Eight hinges in a pallet truck's lift share one pin. In each, a 20 mm wide eye with a 20 mm bore swings between two steel lugs, 12 mm thick and 22 mm apart, with 20 mm holes. The worst hinge, at the lift cylinder, carries 15.6 kN. The eye may turn on the pin, but the pin must not turn in the lugs and wear them. Welding and paint can add up to 2 mm to the width over the lugs. A fitter puts the pin in and draws it out through a 28 mm hole in an outer plate; at its far end there is room for pliers, but no straight way for a drift. The yearly need is 1,200 pins, for use indoors.

With the load spread over the eye and the lugs bearing at their middles, the pin bends under 7.8 kN x 12 mm = 94 Nm. In 20 mm that is 119 MPa, easy for quenched and tempered 42CrMo4. Wear is the harder task, so the surface is induction hardened where the eye runs, and ground.

The first 11 mm under the head measure 20.02 mm and sit tight in the near lug. The rest is 19.96 mm and slides through eye and far lug.

The 26 mm head passes the 28 mm hole. It has an M8 thread, 12 mm deep, for a puller, since a tight pin with no way for a drift behind it cannot be knocked out.

A circlip holds the far end. Its groove starts 48 mm under the head, which is the 46 mm stack and the 2 mm for weld and paint.

The part in CadQuery (millimetres):

```python
"""Link pin."""

import cadquery as cq

PITCH = {3: 0.5, 4: 0.7, 5: 0.8, 6: 1, 8: 1.25, 10: 1.5, 12: 1.75, 16: 2}
CIRCLIP = {10: (9.6, 1, 1.8), 16: (15.2, 1, 2.2), 17: (16.2, 1, 2.3), 20: (19, 1.2, 2.6), 25: (23.9, 1.2, 3)}  # DIN 471: groove, thickness, width
RUN = 0.04
TIGHT = 0.02
LUG_T = 12
LUG_GAP = 11
LINK_PIN = 20
WELDED_PLAY = 2
PULLER = (8, 12)  # thread in each link pin's head, and its depth


def pin(d, grip, play, plate, head=4, rim=6, tail=3, edge=0.5):
    """A headed pin with a DIN 471 groove; the head bears on z = 0. It is tight in the plate under its head, so that it turns only in the eye."""
    groove, thickness, _ = CIRCLIP[d]
    head_r, tight_r, run_r = (d + rim) / 2, (d + TIGHT) / 2, (d - RUN) / 2
    groove_z = grip + play
    tail_z = groove_z + thickness + 0.1
    end_z = tail_z + tail
    return (
        cq.Workplane("XZ")
        .polyline([
            (0, -head),
            (head_r - edge, -head),
            (head_r, -head + edge),
            (head_r, 0),
            (tight_r, 0),
            (tight_r, plate - 1),
            (run_r, plate - 1),
            (run_r, groove_z),
            (groove / 2, groove_z),
            (groove / 2, tail_z),
            (run_r, tail_z),
            (run_r, end_z - edge),
            (run_r - edge, end_z),
            (0, end_z),
        ])
        .close()
        .revolve(360, (0, 0, 0), (0, 1, 0))
    )


LINK_GRIP = 2 * (LUG_GAP + LUG_T)

# Blind tapped hole, drilled three pitches deeper.
thread, depth = PULLER
core = round(thread - PITCH[thread] + 0.04, 1)

result = (
    pin(LINK_PIN, LINK_GRIP, WELDED_PLAY, LUG_T)
    .faces("<Z")
    .workplane()
    .cboreHole(core, thread, depth, depth + 3 * PITCH[thread])
)
```
